- Datum: floor of the cup in which a blower's motor stands, on the motor's axis; heights upward.
- Function: make cooling air pass down through the motor before it leaves, and keep drips out of the cup.
- Motor: 84 mm across up to 50 mm; brush holders 78 mm across up to 68 mm. Its fan, about 55 mm across, turns between 80 and 91 mm and blows down.
- Cup: 106 mm inside, with a kerb 112 mm outside that ends at 39 mm. Spent air rises along its wall. A gutter inside the same kerb, 9.4 mm wide at the top and 8 mm at its floor, runs out to about 86 mm radius on the right, 15° toward the rear. Its floor is 1.5 mm lower than the cup's and has a drain hole.
- Support: four ribs on the diagonals, 2.2 mm thick, from 42.5 to 54 mm radius, tops at 14 mm.
- Cover: flat underside at 93.5 mm, with a 57 mm air inlet over the fan.
- Two 2.6 mm leads come down 38.5 mm behind the axis.
- Hot air, brush sparks, splashes from outside the kerb.
- 150,000 a year.

The air must have no short cut, so the baffle is a sleeve that fits the motor closely. It is about 88 mm inside round the 84 mm body and narrows to a 57 mm throat round the fan. Its top meets the cover at the inlet.

It ends 10 mm above the cup's floor. Air turns there and rises through the gap of about 7 mm between sleeve and cup.

A sloping brim at 63 mm radius hangs 7 mm outside the kerb and sheds drips on the far side, while air still passes beneath it. Only at the gutter do drips fall inside the kerb, and there they run out by the drain.

Slots in the lower edge drop over the four ribs, which carry the sleeve and stop it turning. The cover holds it down, so it needs no screws. A short duct with a 7.6 mm bore leads the wires in.

Flame-retardant PP suits the sparks. With walls of about 2 mm and every surface open along one pull, the mould needs no slides.

The part in CadQuery (millimetres):

```python
"""Motor baffle. Leads the cooling air down through the motor to the cup's floor; its brim sheds drips outside the kerb.

Heights here are 11 mm more than in the brief: the cup's floor lies at MOTOR_Z."""

import math
import cadquery as cq

WALL = 2.5
FEET = (45, 135, 225, 315)
MOTOR_Z = 11
CUP_R = 56
THROAT_R, BAFFLE_Z, BAFFLE_LOW, DOME_TOP = 28.6, 52.8, 21, 107
LEAD_DUCT_Y = 38.5


def slope(degrees):
    return math.tan(math.radians(degrees))


def turned(points):
    """Feature: an outline (radius, z), revolved; its seam lies at the rear."""
    return cq.Workplane("YZ").polyline(points).close().revolve(360, (0, 0), (0, 1))


def peg(d, z0, z1, draft=0.6):
    """Feature: a round boss or hole, d across at z0."""
    height = z1 - z0
    cone = cq.Solid.makeCone(d / 2, d / 2 - height * slope(draft), height, cq.Vector(0, 0, z0))
    return cq.Workplane(obj=cone)


def baffle_seats(play=0):
    r0, r1 = 42.5, CUP_R - 2
    return (
        cq.Workplane("XY", origin=(0, 0, MOTOR_Z - 1))
        .polarArray((r0 + r1) / 2, FEET[0], 360, len(FEET))
        .rect(r1 - r0, 2 * (1.1 + play))
        .extrude(BAFFLE_LOW + 4 - (MOTOR_Z - 1), taper=0.6)
    )


top, brim = DOME_TOP - WALL, CUP_R + 7

baffle = (
    turned([(0, top), (THROAT_R + 2, top), (THROAT_R + 2.3, 92.2), (45.8, 82.2), (46.2, 63), (brim, BAFFLE_Z + 2.2), (brim, BAFFLE_Z),
            (brim - 1, BAFFLE_Z), (46.2, 60.6), (45.8, BAFFLE_LOW), (0, BAFFLE_LOW)])
    .edges(cq.selectors.NearestToPointSelector((0, 0, 82.2)))
    .fillet(3)
)
inside = (
    turned([(0, top), (THROAT_R, top), (THROAT_R + 0.2, 91), (43.6, 81), (44.2, BAFFLE_LOW), (0, BAFFLE_LOW)])
    .edges(cq.selectors.NearestToPointSelector((0, 0, 81)))
    .fillet(1)
)

result = (
    baffle
    .union(peg(11.5, 82, 94, 1).translate((0, LEAD_DUCT_Y, 0)))
    .cut(peg(7.6, 80, 94).translate((0, LEAD_DUCT_Y, 0)))
    .cut(inside)
    .cut(baffle_seats(0.2))
)
```
